This hinge half grips the bottom corner of a frameless glass door and turns on an upright 8 mm pin. Two flanged bushes run on the pin, 10 mm outside and 10 mm long with a 15 × 1 mm flange, in a fork gap of 26 mm. From the pin's axis, fixed metal reaches 10.5 mm towards the shower, and the outer face of the 8 mm glass lies at 17.8 mm. From the fork's mid-height, the glass edge is 16 mm down, on a 1 mm pad, and a threshold 26.5 mm down. The door has no holes for its hinges: it is slid up to 100 mm edgewise to set the width, then held against 122 N that way and 550 N downward. Silicone, 0.8 mm when squeezed, covers both faces, with a 78 × 28 × 3 mm steel plate behind. Wet, visible; 20,000 a year.

A barrel and a jaw in one visible, highly stressed piece suit investment-cast stainless steel 304, polished.

The barrel is 20 mm across and 23.7 mm high: the 26 mm gap less two flanges and 0.3 mm of end play. It is faced and reamed to 10 mm in one set-up.

The jaw is 80 mm long and starts 12 mm from the axis, 1.5 mm clear of the fixed metal. Its slot runs out at both ends, so the glass can slide. It is 13.8 mm wide: glass, two gaskets, the plate and 1.2 mm of room.

Two M6 set screws, 40 mm apart, push the plate. At 1.5 N m they press with 2,500 N, which holds 500 N at a friction of 0.1. The rear cheek is 7.2 mm thick for their threads. The 5 mm front cheek sees 113 MPa at its root. The floor is 5.5 mm thick and clears the threshold by almost 4 mm.

CAD program (CadQuery, mm):

```python
"""Lower door leaf."""

import cadquery as cq

GLASS = 8
SQUEEZED = 0.8
PAD_T = 1
HINGE_H = 45
EAR_H = 9.5
BARREL_R = 10
END_PLAY = 0.3  # takes the scatter of fork, barrel and both bush flanges
BUSH_D = 10
FLANGE_T = 1
JAW_L, JAW_Y, JAW_T, JAW_FRONT, JAW_FLOOR = 80, 12, 26, 5, 5.5  # the rear cheek is thickened for its threads
JAW_BACK_H = 36  # the rear cheek ends with the pressure plate
PLATE_H, PLATE_T, PLATE_GAP = 28, 3, 1.2  # pressure plate, low in the slot to spare the cheeks
JAW_SCREW_PITCH = 40
CAST_R = 0.8  # inside corners of the castings
M6 = 6
FORK_H = HINGE_H - 2 * EAR_H
BARREL_H = FORK_H - 2 * FLANGE_T - END_PLAY
JAW_X, JAW_SLOT = BARREL_R - JAW_L / 2, GLASS + 2 * SQUEEZED + PLATE_T + PLATE_GAP
JAW_SCREW_XS = (JAW_X - JAW_SCREW_PITCH / 2, JAW_X + JAW_SCREW_PITCH / 2)
JAW_SCREW_Z = JAW_FLOOR + PAD_T + (PLATE_H - HINGE_H) / 2


def door_leaf_body(side, stock=0):
    """The slot for the door opens upward (side 1) or downward (side -1)."""
    jaw = cq.Workplane("XY").box(JAW_L, JAW_T, HINGE_H).translate((JAW_X, JAW_Y + JAW_T / 2, 0))
    barrel = (
        cq.Workplane("XY")
        .moveTo(-BARREL_R, JAW_Y)
        .lineTo(-BARREL_R, 0)
        .threePointArc((0, -BARREL_R), (BARREL_R, 0))
        .lineTo(BARREL_R, JAW_Y)
        .close()
        .extrude(BARREL_H / 2 + stock, both=True)
    )
    slot = (
        cq.Workplane("XY")
        .box(2 * JAW_L, JAW_SLOT, HINGE_H)
        .edges("|X")
        .fillet(CAST_R)
        .translate((0, JAW_Y + JAW_FRONT + JAW_SLOT / 2, side * JAW_FLOOR))
    )
    above_rear_cheek = (
        cq.Workplane("XY")
        .box(2 * JAW_L, JAW_T, HINGE_H)
        .translate((0, JAW_Y + JAW_T, side * JAW_BACK_H))
    )
    return (
        jaw.union(barrel)
        .edges("|Z")
        .edges(cq.selectors.NearestToPointSelector((-BARREL_R, JAW_Y, 0)))
        .fillet(CAST_R)
        .cut(slot)
        .cut(above_rear_cheek)
    )


side = 1

leaf = (
    door_leaf_body(side)
    .copyWorkplane(cq.Workplane("XY", origin=(0, 0, HINGE_H / 2)))
    .hole(BUSH_D)
    .copyWorkplane(cq.Workplane("ZX", origin=(0, JAW_Y + JAW_T, 0)))
    .pushPoints([(side * JAW_SCREW_Z, x) for x in JAW_SCREW_XS])
    .hole(M6, JAW_T / 2)
)

result = leaf
```
